Forward in a boat's hull, the main controller and an audio amplifier need a shelf above the bow foam. Someone working through a hatch further aft must be able to fasten and free it.

Datum: on the shelf's top face, midway between its sides; x aft, y to starboard, in mm. The foam's flat top is 38 below. A bulkhead 6 thick has its after face at x 93 and its top edge 6 below the datum. In that after face are three M4 threads, at y −100, 0 and 100, 16 below the datum.

The controller, 130 x 150 and 750 g, is centred on (−4, 45), with M4 holes at ±73, ±60 from there. The amplifier, 90 x 56 and 120 g, is centred on (−4, −92), with M4 holes at ±53 along x. Shocks reach 3 g, and the air is damp. 150 a year.

The threads are on the far side of the bulkhead, so the shelf has to reach over it. Its 2 mm sheet passes 4 mm above the bulkhead's edge, and a 22 mm lip hangs down behind, where a screwdriver from the hatch meets all three screws.

The other support is the foam. The two side lips become legs 38 mm deep that stand on it. Shelf and units weigh about 1.1 kg. If the legs took all of that at 3 g, 33 N on some 640 mm² of edge would be 0.05 MPa, which light foam bears.

I laser-cut and bend it from 5052 and anodise it. It measures 183 x 280 mm, from x −88 to 95. Nobody can hold a nut under the units, so M4 clinch nuts go in at all six holes and the screws come from above. Windows under both units save weight. There is a further slot between them and one in each leg.

CAD program (build123d, mm):

```python
"""Controller tray, drawn upside down: from the brief's datum x runs aft, but y to port and z down."""

from build123d import *

SHEET, BEND_R = 2, 2
CLEAR = {2: 2.4, 3: 3.4, 4: 4.5, 5: 5.5, 6: 6.6, 8: 8.5, 12: 12.5, 16: 16.5, 22: 22.5}
CLINCH = {3: (4.2, 6.3, 1.5), 4: (5.4, 7.9, 2), 6: (8.7, 11, 4)}  # shank, body, height
BULKHEAD_TOP = 176
FOAM_TOP = 144
TRAY_END = 22
TRAY_BOLT_Z = 16
CONTROL_TRAY, CONTROL_BOLTS = (190, 280), (-100, 0, 100)
CONTROL_Z = BULKHEAD_TOP + 6
CONTROL_LEG = CONTROL_Z - FOAM_TOP
CONTROLLER = ((130, 150, 48), [(x, y) for x in (-73, 73) for y in (-60, 60)], [(x, y) for x in (-45, -15, 15, 45) for y in (-50, -17, 17, 50)])
AMPLIFIER = ((90, 56, 28), [(-53, 0), (53, 0)], [(-28, 0), (0, 0), (28, 0)])
CONTROLLER_AT = (-4, 45)
AMPLIFIER_AT = (-4, -92)
CONTROL_SLOT_Y = -47
UP = (Align.CENTER, Align.CENTER, Align.MIN)
CUT = Mode.SUBTRACT
ALONG = Rot(0, 90, 0)  # z aft, x up in the boat
CONTROL_EARS = [(x + u, y + v) for (x, y), unit in ((CONTROLLER_AT, CONTROLLER), (AMPLIFIER_AT, AMPLIFIER)) for u, v in unit[1]]


def rounds(places, d, z0, z1, mode=Mode.ADD):
    with Locations(*places), Locations((0, 0, z0)):
        Cylinder(d / 2, z1 - z0, align=UP, mode=mode)


def bores(places, d, z0, z1):
    rounds(places, d, z0, z1, CUT)


def lip(heading, reach, middle, length, height, t=SHEET, r=BEND_R):
    """A flange bent up from a sheet on z = 0: its outer face lies reach from the origin, toward heading."""
    with BuildPart() as leg:
        with BuildSketch(Plane.XZ):
            with Locations((reach - t - r, t + r)):
                Circle(r + t)
                Circle(r, mode=CUT)
                Rectangle(r + t, r + t, align=(Align.MIN, Align.MAX), mode=Mode.INTERSECT)
            with Locations((reach - t, t + r)):
                Rectangle(t, height - t - r, align=Align.MIN)
        extrude(amount=length / 2, both=True)
        fillet(leg.edges().filter_by(Axis.X).group_by(Axis.Z)[-1], 3)
    add(Rot(0, 0, heading) * Pos(0, middle, 0) * leg.part)


def tray(length, width, lips):
    """A sheet with bent lips; their corners are left open."""
    with BuildSketch() as floor:
        Rectangle(length, width)
        for heading, reach, _, run, _ in lips:
            with Locations(Rot(0, 0, heading)):
                Rectangle(reach - SHEET - BEND_R, run, align=(Align.MIN, Align.CENTER))
    extrude(floor.sketch, SHEET)
    for flange in lips:
        lip(*flange)


def lip_holes(length, ends, bolts):
    bores([Pos(s * length / 2, y, TRAY_BOLT_Z) * ALONG for s in ends for y in bolts], CLEAR[5], -SHEET - 1, SHEET + 1)


CONTROL_LIPS = [(0, CONTROL_TRAY[0] / 2, 0, CONTROL_TRAY[1] - 14, TRAY_END), *((a, CONTROL_TRAY[1] / 2, 0, CONTROL_TRAY[0] - 24, CONTROL_LEG) for a in (90, 270))]

with BuildPart() as part:  # it lies with its lips down
    tray(CONTROL_TRAY[0] - 14, CONTROL_TRAY[1] - 14, CONTROL_LIPS)
    lip_holes(CONTROL_TRAY[0], [1], CONTROL_BOLTS)
    bores([(x, -y) for x, y in CONTROL_EARS], CLINCH[4][0], 0, SHEET)
    with BuildSketch():  # a window under each unit saves weight
        for (x, y), (length, width, _) in ((CONTROLLER_AT, CONTROLLER[0]), (AMPLIFIER_AT, AMPLIFIER[0])):
            with Locations((x, -y)):
                RectangleRounded(length - 20, width - 20, 12)
        with Locations((0, -CONTROL_SLOT_Y)):
            SlotOverall(CONTROL_TRAY[0] - 54, 30)
    extrude(amount=SHEET, mode=CUT)
    with BuildSketch(Plane.XZ), Locations((0, CONTROL_LEG / 2 + 3)):
        SlotOverall(CONTROL_TRAY[0] - 54, CONTROL_LEG / 2)
    extrude(amount=CONTROL_TRAY[1], both=True, mode=CUT)

result = part.part
```
